- Holds the pivot of a small position flag inside a switchgear drawer.
- Datum: the pivot's axis, which is horizontal and runs across the drawer, at the bearing face. The flag rocks to the right of that face.
- The flag is a steel plate 2 thick with a bore of 8.2. It swings 8 degrees and loads the pivot only with its own weight.
- The drawer's floor, galvanised steel 1.5 thick, lies 51.5 below the axis.
- A slot for the flag's foot runs through the floor from 5 to 35 in front of the axis. It reaches 1.4 to the left of the bearing face and must stay open.
- To the left, 30 is free; behind the axis, 40.
- Dry indoor air. Output is 5,600 a year.

An L does the job: a foot on the floor and a web up to the pivot. The load is under 1 N, so 1.5 galvanised sheet is ample, and it can be spot-welded to the floor.

The web is 34 wide and rises 10 above the axis. A 6 mm hole takes the shank of a shoulder rivet, staked from behind; the flag runs on the 8 mm shoulder.

The foot is 20 x 24 and lies wholly behind the axis. In front, the web is cut away on a slant below the pivot. Left whole, its lower edge would stand over the floor slot, where the flag's foot passes.

At 5,600 a year a progressive die pays. The part hangs on the strip by its straight top edge until it is cropped, and is then tumbled to take off the burr.

CAD program (OpenSCAD, mm):

```openscad
// Pivot bracket.

$fn = 96;

SHEET = 1.5;
TRAY_Z = 10;
FLOOR_Z = TRAY_Z + SHEET;
RIVET_SHANK = 6;
PIVOT_Z = 63;
BRACKET_SPAN = [-10, 24];
BRACKET_TOP = 10;
BRACKET_FOOT = 20;
BRACKET_RELIEF = [-16, -6];

low = FLOOR_Z - PIVOT_Z;
eps = 0.01;

// A rectangle between two corners, with its lower right corner rounded.
module rounded_block(from, to, radius) {
    hull() {
        translate([to.x - radius, from.y + radius]) circle(radius);
        polygon([
            from,
            [to.x - radius, from.y],
            [to.x, from.y + radius],
            to,
            [from.x, to.y]
        ]);
    }
}

// The section of the bent sheet, in x and z.
module folded(thick, radius) {
    difference() {
        rounded_block([-BRACKET_FOOT, low], [0, BRACKET_TOP], radius + thick);
        rounded_block([-BRACKET_FOOT - eps, low + thick], [-thick, BRACKET_TOP + eps], radius);
    }
}

// Extrudes a sketch in y and z along x.
module pad_x(start, end) {
    translate([start, 0, 0])
        rotate([90, 0, 90])
            linear_extrude(end - start) children();
}

module bracket() {
    difference() {
        translate([0, BRACKET_SPAN[1], 0])
            rotate([90, 0, 0])
                linear_extrude(BRACKET_SPAN[1] - BRACKET_SPAN[0])
                    folded(SHEET, SHEET);

        // Relief beside the foot
        pad_x(-BRACKET_FOOT - eps, eps)
            polygon([
                [BRACKET_SPAN[0] - eps, low - eps],
                [0, low - eps],
                [0, BRACKET_RELIEF[0]],
                [BRACKET_SPAN[0], BRACKET_RELIEF[1]],
                [BRACKET_SPAN[0] - eps, BRACKET_RELIEF[1]]
            ]);

        // Pivot rivet hole
        pad_x(-SHEET - eps, eps) circle(d = RIVET_SHANK);
    }
}

bracket();
```
